Inside a pump's terminal box, bought spring terminals need a holder that insulates them from each other. We build 100,000 pumps a year, with one holder in each.

Zero is on the box's flat floor; x and y lie in it, z points up. Sizes in mm.

- Three mains clamps: body 17 long, 4.4 wide, 9.5 high. A release lever, 7.5 × 1.6, rises to 19 at one end. Mains wires of up to 2.5 mm² enter the body from above; motor leads enter the lever end, 6.5 up.
- One capacitor contact: 9 × 4.4 × 7, with a foot 1.5 long and 0.7 thick. One lead enters from above, one from the side.
- Terminals must stay put during handling and when wires are pushed or pulled.
- Bare levers: at least 6 apart. Up to 200 V.
- M4 screws at (-12, -23.5) and (25.5, -23.5) pass into the motor housing.
- Room: x ±34, y -44 to 19. A conduit hub fills x below -5.7 where y is below -30.6. Motor leads rise through the floor at x 22 to 29, y ±6.5.
- The floor may approach 110 °C, and a hot joint must not start a fire.

Pushing a wire in loads a clamp downward, and pulling it out loads it upward. The carrier therefore has a deck over the clamps and leaves their underside to the box's floor. The deck's underside is at 9.5 mm, the height of the clamp bodies, so they are shut in once the two ears are screwed down. Until then a pair of ribs under the deck grips each body. They stand 4.34 mm apart at the deck, 0.06 mm less than the body's 4.4 mm, and their draft opens them to its full width 3 mm further down, where it enters.

The grip is on the bodies because it stays on afterwards, and a release lever held tight cannot be worked to free a wire. The lever slots are therefore 2 mm wide, 0.4 mm more than the levers. The brief doesn't give the levers' travel, and the carrier's wall leaves room for it only toward the wire entries. Each slot therefore runs on into its entry, 3.5 mm from the lever, which can't go much further without striking its own wire. Such long slots don't stop a clamp from sliding when a motor lead is pushed into its end or pulled out, so the deck has a stop underneath at each end of the 17 mm body, 0.1 mm clear of it. The one at the lever end reaches down only to 8 mm, 1.5 mm above the middle of the lead.

Clamps stand 8 mm apart, which leaves 8 - 1.6 = 6.4 mm between levers, and 6 mm if two neighbours each shift 0.2 mm across their slots. Walls of 1.3 to 1.5 mm part the bodies below, and ribs 1.5 mm high part the wire entries on the deck. The contact sits in its own well behind the deck, with its foot caught in a recess underneath.

Apart from these slots and entries the deck is closed, also over the empty room beside the neutral clamp. A live wire pushed through an opening there would lie loose and bare beside that clamp, and an earth wire would leave the pump unearthed.

One corner is cut back round the conduit hub, and the wall there drops to deck level to let the mains wires in.

I mould it in PA6-GF30 V0, for insulation, heat and flame resistance. The side openings for leads run out at the bottom or top edge, so two mould halves form them without slides.

The part in build123d (millimetres):

```python
"""Terminal carrier."""

from functools import cache
from build123d import *

GRIP = 0.03
CARRIER_ROUND = 0.75
HUB_X = -18.5
CONDUIT_HUB_D = 25
WINDOW_X = 25.5
BOSS_Y = 23.5
BOX_SCREWS = [(-12, -BOSS_Y), (WINDOW_X, -BOSS_Y), (-2, BOSS_Y)]
CARRIER_X, CARRIER_FAR, CARRIER_STEP, CARRIER_NEAR, CARRIER_H, CARRIER_WALL, DECK_H, DECK_FAR = 19, 8, -17, -43.5, 16, 1.5, 11, -3
CLAMP_X = 12
CLAMP_Y = (-19, -27, -35)
CLAMP_L = 9
CLAMP_W = 4.4
BODY_FROM, BODY_TO, RIB_H = -0.5, 16.5, 3  # the clamps' bodies along x, and the ribs that grip them
LEVER_W, BARRIER_H = 1.6, 12.5  # only the levers stand above the deck, 6.4 apart
MAINS_X = 3
LEAD_Z = 6.5
CONTACT_Y = 2
FOOT_L = 1.5
FOOT_T = 0.7
BASE = (Align.CENTER, Align.CENTER, Align.MIN)


def outline(points):
    """A polygon; a third number rounds that corner."""
    with BuildSketch() as sketch:
        Polygon(*[p[:2] for p in points], align=None)
        for x, y, radius in (p for p in points if len(p) == 3):
            fillet(sketch.vertices().sort_by_distance((x, y, 0))[0], radius)
    return sketch.sketch


def carrier_plan(inset, far=CARRIER_FAR):
    x, corner = CARRIER_X - inset, HUB_X + CONDUIT_HUB_D / 2 + 0.8 + inset
    return outline([(-x, far - inset), (-x, CARRIER_STEP + inset), (corner, CARRIER_STEP + inset), (corner, CARRIER_NEAR + inset), (x, CARRIER_NEAR + inset), (x, far - inset)])


BARRIER_Y = [(a + b) / 2 for a, b in zip(CLAMP_Y, CLAMP_Y[1:])]
SLOT_END = BODY_TO + 0.5


def carrier_underside():
    """The room under the deck: a cell for each clamp with a way out for its lead, and a recess for the contact's foot."""
    with BuildPart() as room:
        with BuildSketch(Plane.XY.offset(DECK_H - CARRIER_WALL)):
            add(carrier_plan(CARRIER_WALL + 0.1, DECK_FAR))
            with Locations(*[(0, y) for y in BARRIER_Y]):
                Rectangle(2 * CARRIER_X, CARRIER_WALL, mode=Mode.SUBTRACT)
        extrude(amount=CARRIER_WALL - DECK_H, taper=-0.6)
        fillet(room.edges().filter_by_position(Axis.Z, 1, DECK_H), CARRIER_ROUND)
        with BuildSketch():
            with Locations(*[(CARRIER_X, y) for y in CLAMP_Y]):
                Rectangle(5, 4)
        extrude(amount=LEAD_Z + 2.5, taper=3)
        with Locations((CLAMP_X - CLAMP_L / 2, CONTACT_Y)):
            Box(2 * FOOT_L + 0.6, CLAMP_W + 0.6, FOOT_T, align=BASE)
        top = DECK_H - CARRIER_WALL + 0.1
        with BuildSketch(Plane.XY.offset(top)):  # ribs that grip each clamp's body, and a stop behind it
            with Locations(*[((BODY_FROM + BODY_TO) / 2, y + side * (CLAMP_W / 2 - GRIP)) for y in CLAMP_Y for side in (1, -1)]):
                pass
            with Locations(*[((BODY_FROM + BODY_TO) / 2, y + side * (CLAMP_W / 2 - GRIP + CARRIER_WALL / 2)) for y in CLAMP_Y for side in (1, -1)]):
                Rectangle(8, CARRIER_WALL)
            with Locations(*[(BODY_FROM - 0.1, y) for y in CLAMP_Y]):
                Rectangle(CARRIER_WALL, CLAMP_W, align=(Align.MAX, Align.CENTER))
        extrude(amount=-RIB_H - 0.1, taper=0.6, mode=Mode.SUBTRACT)
        with BuildSketch(Plane.XY.offset(top)):  # a shorter stop at the lever end, above the lead
            with Locations(*[(BODY_TO + 0.1, y) for y in CLAMP_Y]):
                Rectangle(CARRIER_WALL, CLAMP_W, align=(Align.MIN, Align.CENTER))
        extrude(amount=LEAD_Z + 1.5 - top, taper=0.6, mode=Mode.SUBTRACT)
    return room.part


def carrier_topside():
    """The room over the deck, and behind it the well for the capacitor's contact."""
    with BuildPart() as room:
        with BuildSketch(Plane.XY.offset(CARRIER_WALL)):
            add(carrier_plan(CARRIER_WALL + 0.2))
        extrude(amount=CARRIER_H, taper=-0.6)
        with BuildSketch():  # the deck
            with Locations((0, DECK_FAR + 0.1)):
                Rectangle(3 * CARRIER_X, -CARRIER_NEAR, align=(Align.CENTER, Align.MAX))
        extrude(amount=DECK_H, taper=0.6, mode=Mode.SUBTRACT)
        with BuildSketch(Plane.XY.offset(DECK_H)):  # ribs between the wire entries
            with Locations(*[(CARRIER_X - 1, y) for y in BARRIER_Y]):
                Rectangle(CARRIER_X, CARRIER_WALL, align=(Align.MAX, Align.CENTER))
        extrude(amount=BARRIER_H - DECK_H, mode=Mode.SUBTRACT)
        fillet([edge for edge in room.edges().filter_by_position(Axis.Z, 0, CARRIER_H) if not edge.is_interior], CARRIER_ROUND)
    return room.part


@cache
def make_terminal_carrier():
    with BuildPart() as carrier:
        with BuildSketch():
            add(carrier_plan(0))
        extrude(amount=CARRIER_H, taper=0.6)
        with BuildSketch():  # an ear on either side of the clamps
            for screw, size in zip(BOX_SCREWS, ((13.8, 13.6), (14.6, 26))):
                with Locations(screw):
                    Rectangle(*size)
                    Circle(2.25, mode=Mode.SUBTRACT)
        extrude(amount=CARRIER_WALL)
        fillet(carrier.edges().filter_by_position(Axis.Z, CARRIER_WALL - 0.1, CARRIER_H - 1).filter_by(Edge.is_interior), CARRIER_ROUND)
        add(carrier_underside(), mode=Mode.SUBTRACT)
        add(carrier_topside(), mode=Mode.SUBTRACT)
        with BuildSketch():
            with Locations(*[(SLOT_END, y) for y in CLAMP_Y]):  # free of the levers, and open to the wire entries
                Rectangle(SLOT_END - MAINS_X, LEVER_W + 0.4, align=(Align.MAX, Align.CENTER))
            with Locations((CLAMP_X, CONTACT_Y)):
                Rectangle(CLAMP_L, CLAMP_W - 2 * GRIP)
            with Locations(*[(MAINS_X, y) for y in CLAMP_Y]):
                Rectangle(5, 3.5)
        extrude(amount=DECK_H + 1, mode=Mode.SUBTRACT)  # also through the round at the foot of the wall
        with BuildSketch(Plane.XY.offset(DECK_H)):  # way in for the mains wires
            with Locations((-2, CARRIER_STEP - 2)):
                Rectangle(20, 9, align=(Align.MAX, Align.CENTER))
        extrude(amount=CARRIER_H, taper=-1, mode=Mode.SUBTRACT)
        with BuildSketch(Plane.XY.offset(CARRIER_WALL + 1)):  # way out for the contact's lead
            with Locations((CARRIER_X, CONTACT_Y)):
                Rectangle(5, 3.5)
        extrude(amount=CARRIER_H, taper=-1, mode=Mode.SUBTRACT)
    return carrier.part


result = make_terminal_carrier()
```
